Measured down from the top face of an 89 mm hinge barrel, the pin first meets a plated steel knuckle, 10 mm in bore and 15 mm outside, curled from 2.5 mm strip with a 0.5 mm seam left open, and then four plastic bushes with 8 mm bores between 12.55 and 76.45 mm, the first of them pressed into that knuckle. The door turns on the pin, pulling crosswise with up to 600 N, and must swing freely with about 0.2 mm of play. The pin itself must stay still and not creep upward, so pushing it out should take at least 50 N, and preferably no more than 300 N. A householder removes it with a screwdriver or a punch from below. It may stand at most 5 mm above the barrel and must not emerge underneath. It is used outdoors, unoiled; 200,000 are needed a year.

Strength is no issue: 600 N in double shear on a 7.8 mm shank is about 6 MPa. So I take soft C10C wire, cold headed and zinc plated, with no paint on the shank or the knurl.

The grip comes from a neck with 40 knurled teeth, 10.06 mm over the crests, pressed into the 10 mm knuckle. Driven home, 3 mm of full knurl is engaged, and a 3 mm cone leads down to the shank well above the first bush. I estimate 75 to 750 N to push it out. The upper limit is missed, which I prefer to a pin that climbs.

An 11 x 1 mm shoulder stops on the knuckle and holds the 15 x 3 mm head 1 mm clear for a screwdriver, 4 mm in all. The pin is 85 mm long below the head, so a punch finds its tip 5 mm inside the barrel. The tip tapers to 6 mm to find the bushes.

The part in FreeCAD (millimetres):

```python
"""Pin. z = 0 is the underside of the head; the shank points to -z."""

import FreeCAD as App
import Part
from FreeCAD import Vector

T = 2.5
BORE = 10
BUSH_BORE = 8
HEAD_D, HEAD_H, HEAD_R = BORE + 2 * T, 3, 0.3
SHOULDER_D, SHOULDER_H = 11, 1  # driven home, it seats on the knuckle and leaves a gap for a screwdriver
NECK_TIGHT = 0.06  # over the knurl's crests; the curl springs on them, also where its bush has spread it
NECK_L, NECK_CONE = 4, 3
KNURL_TEETH, KNURL_DEPTH = 40, 0.3
PIN_L, PIN_PLAY, TIP_D, TIP_L = 85, 0.2, 6, 3  # zinc and pressed-in bush take a third of the play
PIN_D, NECK_D = BUSH_BORE - PIN_PLAY, BORE + NECK_TIGHT

AXIS = Vector(0, 0, 1)

profile = Part.makePolygon([Vector(x, 0, z) for x, z in [
    (0, -PIN_L), (TIP_D / 2, -PIN_L), (PIN_D / 2, TIP_L - PIN_L), (PIN_D / 2, -NECK_L - NECK_CONE),
    (NECK_D / 2, -NECK_L), (NECK_D / 2, -SHOULDER_H), (SHOULDER_D / 2, -SHOULDER_H), (SHOULDER_D / 2, 0),
    (HEAD_D / 2, 0), (HEAD_D / 2, HEAD_H), (0, HEAD_H), (0, -PIN_L),
]])
pin = Part.Face(profile).revolve(Vector(0, 0, 0), AXIS, 360)
pin = pin.makeFillet(HEAD_R, [
    e for e in pin.Edges
    if isinstance(e.Curve, Part.Circle) and e.Curve.Center.z > -SHOULDER_H / 2
])

square = Part.makePolygon([Vector(NECK_D / 2 + x, y, -SHOULDER_H) for x, y in [
    (KNURL_DEPTH, 0), (0, KNURL_DEPTH), (-KNURL_DEPTH, 0), (0, -KNURL_DEPTH), (KNURL_DEPTH, 0),
]])
groove = Part.Face(square).extrude(Vector(0, 0, -NECK_L - NECK_CONE))
knurl = [
    groove.rotated(Vector(0, 0, 0), AXIS, (i + 0.5) * 360 / KNURL_TEETH)
    for i in range(KNURL_TEETH)
]

result = pin.cut(knurl).removeSplitter()
Part.show(result)
```
